Each landing leg of a 140 kg drone bolts up through a thin plastic belly. Above the belly something must take the leg's load and pass it to the metal floor.

The datum is the point where the leg's axis meets the belly, with x pointing outward.
- From the inside of the belly to the underside of the floor is 40 mm.
- The leg's socket has four M6 bolts at x = -28 and -50, y = ±25. They reach 9.5 mm above the belly's inner face.
- Two M6 screws come down through the floor, at (-15.2, -15.9) and (-58.2, 27.1). At the other two corners of the aircraft these are mirrored in y. They reach 9 mm below the floor.
- A touchdown at 1 m/s drives an estimated 5 kN up the leg, and tips the joint because the leg stands outside the bolts.
- Keep it light, with one design for all corners. 160 a year.

The gap is fixed at 40 mm and the load is mostly compression, so a solid block that fills the gap is the direct answer. I mill it from 6061-T6 bar. The outline is drawn tight round the threads with 8 mm of radius at each ear.

Four M6 threads open downward for the leg. Four open upward, although each corner uses only two, so the same block fits left and right. Threads are 13 mm deep and drilled 16 mm, which covers the screws' 9 to 9.5 mm. Holes from opposite faces stay 8 mm apart in depth.

A 42 mm bore at x = -38 removes about 150 g and leaves 2.9 mm to the nearest thread. The floor screws in use stand 61 mm apart on a diagonal, so they resist tipping both ways. Their pull in a hard landing should be proved by a drop test.

The part in CadQuery (millimetres):

```python
"""Leg hardpoint. x and y start at the leg's axis on the belly's outside; z = 0 is the belly's inner face, 2.5 above that point, and z rises to the floor."""

import math
import cadquery as cq

SIDES = (1, -1)
CORNERS = [(1, 1), (-1, 1), (-1, -1), (1, -1)]
ARM_LEVEL = 920
BELLY = -74
SHELL_WALL = 2.5
PLATE_T = 1.5
FRAME_GAP = 60
BULKHEAD_OUT = 350
BULKHEAD_PITCH = 254
BULKHEAD_SCREW = (45, 8)
GEAR_D = 25
FOOT_X, FOOT_Y, LEAN_X, LEAN_Y = 385, 432, 5, 8
FOOT_R = 42
LEG_BOLTS, LEG_EAR = [(-28, -25), (-50, -25), (-50, 25), (-28, 25)], 8  # from the point where the leg's axis meets the belly
HARDPOINT_BORE, HARDPOINT_BORE_X, HARDPOINT_THREAD, HARDPOINT_DRILL = 42, -38, 13, 16
BELLY_Z = ARM_LEVEL + BELLY
FLOOR_Z = ARM_LEVEL - FRAME_GAP / 2
UNDER_FLOOR = FLOOR_Z - PLATE_T
BILGE_H = UNDER_FLOOR - BELLY_Z - SHELL_WALL


def sin(degrees):
    return math.sin(math.radians(degrees))


def cos(degrees):
    return math.cos(math.radians(degrees))


LEG_UP = cq.Vector(-sin(LEAN_X), -cos(LEAN_X) * sin(LEAN_Y), cos(LEAN_X) * cos(LEAN_Y))  # of the leg at +x, +y
ANKLE = cq.Vector(FOOT_X + FOOT_R * cos(LEAN_X), FOOT_Y - FOOT_R * (1 + sin(LEAN_X)) * sin(LEAN_Y), GEAR_D / 2 + FOOT_R * (1 + sin(LEAN_X)) * cos(LEAN_Y))


def on_leg(z):
    """The point of the leg's axis at that height."""
    return ANKLE + LEG_UP * ((z - ANKLE.z) / LEG_UP.z)


LEG_TOP = on_leg(BELLY_Z)
CORNER_SCREW = (BULKHEAD_OUT - BULKHEAD_SCREW[1], BULKHEAD_PITCH + BULKHEAD_SCREW[0])
HARDPOINT_HOLES = [(x * sx, y * sy) for sx, sy in CORNERS for x, y in (CORNER_SCREW, CORNER_SCREW[::-1])]  # the two floor screws at each corner, from the aircraft's middle
HARDPOINT_TAPS = [(x - LEG_TOP.x, (y - LEG_TOP.y) * s) for x, y in HARDPOINT_HOLES[:2] for s in SIDES]  # to both sides, so that one piece fits every corner


def tapped(points, d, z, way, thread, drilled):
    """Blind tapped holes that start at height z and run up (1) or down (-1): thread at the major diameter, then the tap drill."""
    core = {4: 3.3, 5: 4.2, 6: 5}[d]
    return (
        cq.Workplane("XY", origin=(0, 0, z))
        .pushPoints(points)
        .circle(d / 2)
        .extrude(way * thread)
        .pushPoints(points)
        .circle(core / 2)
        .extrude(way * drilled)
    )


ears = [HARDPOINT_TAPS[1], LEG_BOLTS[3], *HARDPOINT_TAPS[2:], LEG_BOLTS[0], HARDPOINT_TAPS[0]]
hardpoint = (
    cq.Workplane("XY")
    .polyline(ears)
    .close()
    .offset2D(LEG_EAR, "arc")
    .moveTo(HARDPOINT_BORE_X, 0)
    .circle(HARDPOINT_BORE / 2)
    .extrude(BILGE_H)
    .cut(tapped(LEG_BOLTS, 6, 0, 1, HARDPOINT_THREAD, HARDPOINT_DRILL))
    .cut(tapped(HARDPOINT_TAPS, 6, BILGE_H, -1, HARDPOINT_THREAD, HARDPOINT_DRILL))
)

result = hardpoint
```
